A microphone stands in this cradle, which hangs on two elastic cords inside a ring. Z is up the axis.

- Microphone: 57 mm across, about 0.42 kg, used either way up, lowered in from above. Its side levers start at Z 82; stay below Z 80.
- It stands on a rubber washer, 50 mm across, whose underside is at Z 11.
- A captive nut turns in the base: 26 mm shank, grip face at Z 7, retaining clip at Z 11.3. Grip and washer squeeze the base with about 200 N.
- Cords, 2.5 mm thick when stretched, turn at four places 90° apart. Upper cord: radius 42.2, Z 72.3, pulling down and outward. Lower cord: radius 39.5, Z 25, pulling up and outward. Owners change them by hand.
- The ring's bore is 100 mm, Z 44 to 52. Leave at least 8 mm to it.
- 20,000 a year.

An open frame is enough: a floor, a top ring and four ribs where the cords turn. I mould it in one piece from glass-filled nylon, PA6-GF30, upside down over a plug, with a slide between the hooks of each rib.

The floor is 4 mm thick, Z 7 to 11, so the nut's clip sits 0.3 mm above it. The squeeze of 200 N acts over about 6 mm between grip and washer and bends the floor with roughly 4 MPa.

The ribs are 7 mm wide and lean outward, which suits the plug's draft. At the outer ring's height they reach 39.6 mm from the axis and leave 10.4 mm of swing.

Each hook is 6 mm wide with a 2.6 mm groove and a 2 mm lip. Upper grooves open upward and lower ones downward, so each cord's own pull seats it, and a finger can lift it out. Owners pull the stretched cords over the lips by hand, and a plain lip would meet them with a sharp edge. So the outer edge at the free end of all eight lips has a 0.7 mm chamfer, which leaves about 1.2 mm flat, as the draft thins the 2 mm lip to about 1.9 mm there.

The part in FreeCAD (millimetres):

```python
"""Cage."""

import math

import FreeCAD as App
import Part
from FreeCAD import Vector

DRAFT = 1
CAGE_R, CAGE_BORE, CAGE_Z, CAGE_TOP, FLOOR_R, FLOOR_Z, FLOOR_TOP, RIB_W = 40.7, 37.5, 69, 75.5, 26.5, 7, 11, 7
RIB_INSIDE = [(34, 25), (31.6, 15.5), (FLOOR_R, FLOOR_TOP)]
RIB_OUTSIDE = [(37.8, 24), (34, 12.5), (24, FLOOR_Z)]
CORD_R = 1.25
HOOK_W = 6
LIP_T, LIP_EDGE = 2, 0.7
GROOVE_R = CORD_R + 0.05
UPPER_HOOK, LOWER_HOOK, LOWER_ROOF = (42.2, 72.3), (39.5, 25), 27.5  # the cord's radius and height
NUT_SLEEVE_R = 13

ORIGIN, X_AXIS, Z_AXIS = Vector(0, 0, 0), Vector(1, 0, 0), Vector(0, 0, 1)


def polyline(*points, y=0):
    """An open line through points of (radius, height)."""
    return Part.makePolygon([Vector(r, y, z) for r, z in points])


def arc(*points, y=0):
    """An arc through three points of (radius, height)."""
    return Part.Arc(*[Vector(r, y, z) for r, z in points]).toShape()


def turned(*points):
    """Revolves a polygon of (radius, height) about Z."""
    return Part.Face(polyline(*points, points[0])).revolve(ORIGIN, Z_AXIS, 360)


def drafted(root, tip, width, z0, z1, draft):
    """A block from radius root to tip, narrowing on all four sides from z0 to z1."""
    height = abs(z1 - z0)
    inset = height * math.tan(math.radians(draft))
    block = Part.makeWedge(
        root, 0, -width / 2, -width / 2 + inset, root + inset,
        tip, height, width / 2, width / 2 - inset, tip - inset,
    )
    # the wedge narrows along Y: turn it up or down
    block.rotate(ORIGIN, X_AXIS, 90 if z1 > z0 else -90)
    block.translate(Vector(0, 0, z0))
    return block


def lug(root, tip, z0, z1):
    """A drafted block from radius root to tip, narrowing from z0 to z1, with its outer edge chamfered at z1."""
    block = drafted(root, tip, HOOK_W, z0, z1, DRAFT)
    end_edges = [e for e in block.Edges if abs(e.CenterOfMass.z - z1) < 1e-6]
    outer_edge = max(end_edges, key=lambda e: e.CenterOfMass.x)
    return block.makeChamfer(LIP_EDGE, [outer_edge])


def groove(r, z, depth):
    """A round-bottomed cord groove, open upwards for a positive depth and downwards for a negative one."""
    left, right = r - GROOVE_R, r + GROOVE_R
    bottom = z - math.copysign(GROOVE_R, depth)
    sides = polyline((right, z), (right, z + depth), (left, z + depth), (left, z), y=-HOOK_W)
    wire = Part.Wire([arc((left, z), (r, bottom), (right, z), y=-HOOK_W)] + sides.Edges)
    return Part.Face(wire).extrude(Vector(0, 2 * HOOK_W, 0))


(upper_r, upper_z), (lower_r, lower_z) = UPPER_HOOK, LOWER_HOOK
reach = GROOVE_R + LIP_T

rib_wire = Part.Wire(
    polyline(RIB_INSIDE[0], (CAGE_BORE, CAGE_Z), (CAGE_R, CAGE_Z), RIB_OUTSIDE[0]).Edges
    + [arc(*RIB_OUTSIDE)]
    + polyline(RIB_OUTSIDE[-1], (RIB_OUTSIDE[-1][0], FLOOR_TOP), RIB_INSIDE[-1]).Edges
    + [arc(*reversed(RIB_INSIDE))]
)
rib = Part.Face(rib_wire).rotated(ORIGIN, Z_AXIS, -45).revolve(ORIGIN, Z_AXIS, 90)
# the rib's foot ends inside the floor ring
rib = rib.common(drafted(FLOOR_R - 2, 2 * CAGE_R, RIB_W, CAGE_Z, 0, 0.6))

hooks = Part.makeCompound([
    lug(CAGE_R - 1, upper_r + reach, CAGE_Z, upper_z + 2),
    lug(lower_r - 4, lower_r + reach, LOWER_ROOF + 3, lower_z - 3),
])
# cord grooves, and the slopes between the hooks
grooves = [groove(upper_r, upper_z, 4), groove(lower_r, lower_z, -4)]
slopes = Part.Face(
    polyline(
        (30, LOWER_ROOF + 4.4),
        (50, LOWER_ROOF - 2.2),
        (50, CAGE_Z + 0.5),
        (CAGE_R + 0.2, CAGE_Z),
        (30, CAGE_Z),
        (30, LOWER_ROOF + 4.4),
        y=-HOOK_W,
    )
).extrude(Vector(0, 2 * HOOK_W, 0))
for cutter in grooves + [slopes]:
    hooks = hooks.cut(cutter)

part = turned(
    (CAGE_BORE, CAGE_Z), (CAGE_R, CAGE_Z), (CAGE_R - 0.1, CAGE_TOP), (CAGE_BORE + 0.1, CAGE_TOP)
)
others = [
    turned(
        (NUT_SLEEVE_R + 0.15, FLOOR_Z),
        (FLOOR_R - 0.1, FLOOR_Z),
        (FLOOR_R, FLOOR_TOP),
        (NUT_SLEEVE_R + 0.2, FLOOR_TOP),
    )
]
for angle in (0, 90, 180, 270):
    others += rib.rotated(ORIGIN, Z_AXIS, angle).Solids
    others += hooks.rotated(ORIGIN, Z_AXIS, angle).Solids

result = part.multiFuse(others).removeSplitter()
Part.show(result)
```
